This block joins the two side plates of a robot's thigh just above the knee, and it stops the knee at both ends of its travel. From the centre of its 12 mm cross pin, the plates lie 41 mm to each side, each with an M6 hole 1 mm behind and 22 below. The knee axis is 4 mm in front and 57 below. On the pin sit an actuator's eye, 30 mm across and 16 wide, and beside it two links 6.8 mm thick with 11 mm end radii. The links point forward, from 23° above level to 34° below. The eye pulls with up to 8.2 kN, and the two links together with up to 8.3. The straight shin, 30 mm wide, lands 17 to 12 mm in front and 31 to 32 below, with up to 15 kN. At 135° of fold a 25 mm buffer meets the block 26 mm behind and 10 below, at 45°, with 3.7 kN. Make 200 a year.

One milled block of 7075 can be spacer, pin support and both stops, so their positions depend on one part. A slot 30.2 mm wide takes the eye with a link on each side, and the solid cheeks hold the pin close to them. The slot is 15.7 mm deep below the pin, enough for the eye. In front it goes down to 23 mm, because the links dip there when the knee folds.

Under the slot the block ends in a small flat toe for the straight shin. The contact is 5.1 × 30 mm, so 15 kN gives about 98 MPa, which the aluminium bears, though metal lands on metal.

Behind, a face slanted at 45° meets the buffer squarely. It runs past the buffer's rim on every side. The buffer needs only 25 mm of width, so I cut this anvil back to 48 mm. An M6 thread 14 mm deep in each end takes the plates.

The model, in CadQuery:

```python
"""Lower bridge. Both stops of the knee: a toe in front, and behind it the slanted anvil for the shin's buffer."""

import math
import cadquery as cq

SCREWS = {2: (0.4, 2.4, 3.8, 1.5), 2.5: (0.45, 2.9, 4.5, 2), 3: (0.5, 3.4, 5.5, 2.5), 4: (0.7, 4.5, 7, 3), 5: (0.8, 5.5, 8.5, 4),
          6: (1, 6.6, 10, 5), 8: (1.25, 9, 13, 6), 10: (1.5, 11, 16, 8), 12: (1.75, 13.5, 18, 10)}
LEG_EYE_D, LEG_PIN = 30, 12
KNEE = (28, 510)
HIP_EYE = (32, 567)
RANGE = {"knee": (0, 135)}
LEG_PIVOT = ((17, 30, 9), 8, 41)
SHIN_HALF = 15
BRIDGE_SCREW = (HIP_EYE[0] + 1, HIP_EYE[1] - 22)
KNEE_BUFFER, KNEE_BUFFER_DROP = (25, 12, 6, 10), 54  # across, high, its stud's thread and length; it sits on the shin's back, under the knee
KNEE_TOE = [(15, 536), (20, 535)]


def swung(point, angle):
    """A point (y, z), turned about x."""
    c, s = math.cos(math.radians(angle)), math.sin(math.radians(angle))
    return point[0] * c - point[1] * s, point[0] * s + point[1] * c


def from_(origin, points):
    return [(u - origin[0], v - origin[1]) for u, v in points]


def tapped(body, place, m, depth, half):
    """Blind threads in both flanks, drilled two pitches deeper."""
    pitch = SCREWS[m][0]
    for s in (1, -1):
        flank = cq.Workplane("YZ", origin=(s * half, 0, 0)).center(*place)
        body = body.cut(flank.circle((m - pitch) / 2).extrude(-s * (depth + 2 * pitch), combine=False))
        body = body.cut(flank.circle(m / 2).extrude(-s * depth, combine=False))
    return body


def pocket(half, y0, y1, z0, z1, radius):
    """An upright slot with rounded corners."""
    return (
        cq.Workplane("XY", origin=(0, (y0 + y1) / 2, z0))
        .rect(2 * half, y1 - y0)
        .extrude(z1 - z0)
        .edges("|Z")
        .fillet(radius)
    )


((ky, kz), toe, heel), slot = from_(HIP_EYE, [KNEE, *KNEE_TOE]), SHIN_HALF + 0.1
low, high = from_((-ky, -kz), [swung((KNEE_BUFFER[1], along - KNEE_BUFFER_DROP), RANGE["knee"][1]) for along in (30, -14)])
half = LEG_PIVOT[2]
brow = (high[0], high[1] + 4)

# Spaces the thigh plates and holds an actuator's pin close to its eye
block = (
    cq.Workplane("YZ")
    .polyline([(-11, 12), toe, heel, low, high, brow, (11, 12)])
    .close()
    .extrude(half, both=True)
)
for corner, radius in (((-11, 12), 9), (brow, 2), ((11, 12), 20)):
    block = block.edges(cq.selectors.NearestToPointSelector((0, *corner))).fillet(radius)

block = block.cut(cq.Workplane("YZ").circle(LEG_PIN / 2).extrude(half, both=True))
block = tapped(block, from_(HIP_EYE, [BRIDGE_SCREW])[0], 6, 14, half)

block = block.cut(pocket(slot, -30, LEG_EYE_D / 2 + 0.7, -LEG_EYE_D / 2 - 0.7, 20, 5.5))
block = block.cut(pocket(slot, -30, 0, -23, 20, 5.5))
for s in (1, -1):
    block = block.cut(
        cq.Workplane("YZ", origin=(s * (slot + 9), 0, 0))
        .polyline([(11, -40), (50, -40), (50, 20), (11, 20)])
        .close()
        .extrude(s * (50 - slot - 9))
    )

result = block
```
